An air chuck is to stand out from the side of a cart, where a robot sets parts into it. Design the stand-off between them.

The cart's side is a 2 mm steel panel, with a 50 mm hole on the chuck's axis for two hoses. Inside the cart, below that hole, hangs a 230 V control box. The chuck bolts to a steel ring, 122 mm outside, 50 mm bore and 8 mm thick, whose back face must lie 42 mm out from the panel. The ring has three M8 threads on a 90 mm circle, cut right through, and the bolts may come out at the back.

The chuck weighs about 3 kg. The robot may push with 100 N in any direction at the jaws, 110 mm beyond the ring's back face.

A fitter must be able to see the hoses behind the chuck. Coolant drips here. 100 a year.

A channel does it with two bends: a web for the ring and two legs welded to the panel. Top and bottom stay open, so the hoses can be seen and coolant runs out. But coolant can also follow the hoses through the panel's 50 mm hole, towards the control box, and the channel doesn't prevent that. So the cart's designer is asked for a split rubber grommet in that hole, with two 6 mm bores, 20 mm apart, that close round the hoses. It can go in once the hoses are through, and its rim has room between the legs. The channel is 4 mm S235, laser-cut, folded, tumbled and powder-coated.

The web is 144 mm wide. The bends take 8 mm at each side and leave 128 mm flat, enough for the 122 mm ring. The channel is 190 mm high, which spreads the load over a long line of the thin panel.

A 102 mm hole in the web clears the bolts, whose outer edges reach 98 mm across. The ring still has 10 mm of land all round to be welded to.

A sideways push of 100 N acts 152 mm from the panel and makes 15 N m. The legs, 140 mm apart between centres, take about 110 N each way. The web has no other holes: the ring is welded on, so screws at the corners would have nothing to hold.

The part in build123d (millimetres):

```python
"""Chuck bracket."""

from build123d import *

WALL_T = 4
CHUCK_BRACKET = (42, 144, 190)
CHUCK_PCD = 90
DOWN = (Align.CENTER, Align.CENTER, Align.MAX)
CUT = Mode.SUBTRACT


def drilled(places, d, depth):
    """Holes down the -z of each place; at a thread's diameter, tapped through."""
    with Locations(*places):
        Cylinder(d / 2, depth, align=DOWN, mode=CUT)


def folded(plane, outside, t, width):
    """Sheet along its outer face, each bend to the left with an inside radius of t; width runs along the plane's normal."""
    with BuildSketch(plane) as section:
        with BuildLine():
            FilletPolyline(*outside, radius=2 * t)
            offset(amount=t, side=Side.LEFT)
        make_face()
    extrude(section.sketch, width, dir=plane.z_dir)


def facing(way, x, y, z):
    """A place whose z points along +X, -X, +Y or -Y."""
    return Pos(x, y, z) * {"+X": Rot(0, 90, 0), "-X": Rot(0, -90, 0), "+Y": Rot(-90, 0, 0), "-Y": Rot(90, 0, 0)}[way]


out, w, h = CHUCK_BRACKET
with BuildPart() as bracket:
    folded(Plane.XY.offset(-h / 2), [(0, -w / 2), (out, -w / 2), (out, w / 2), (0, w / 2)], WALL_T, h)
    drilled([facing("+X", out, 0, 0)], CHUCK_PCD + 12, WALL_T)

result = bracket.part
```
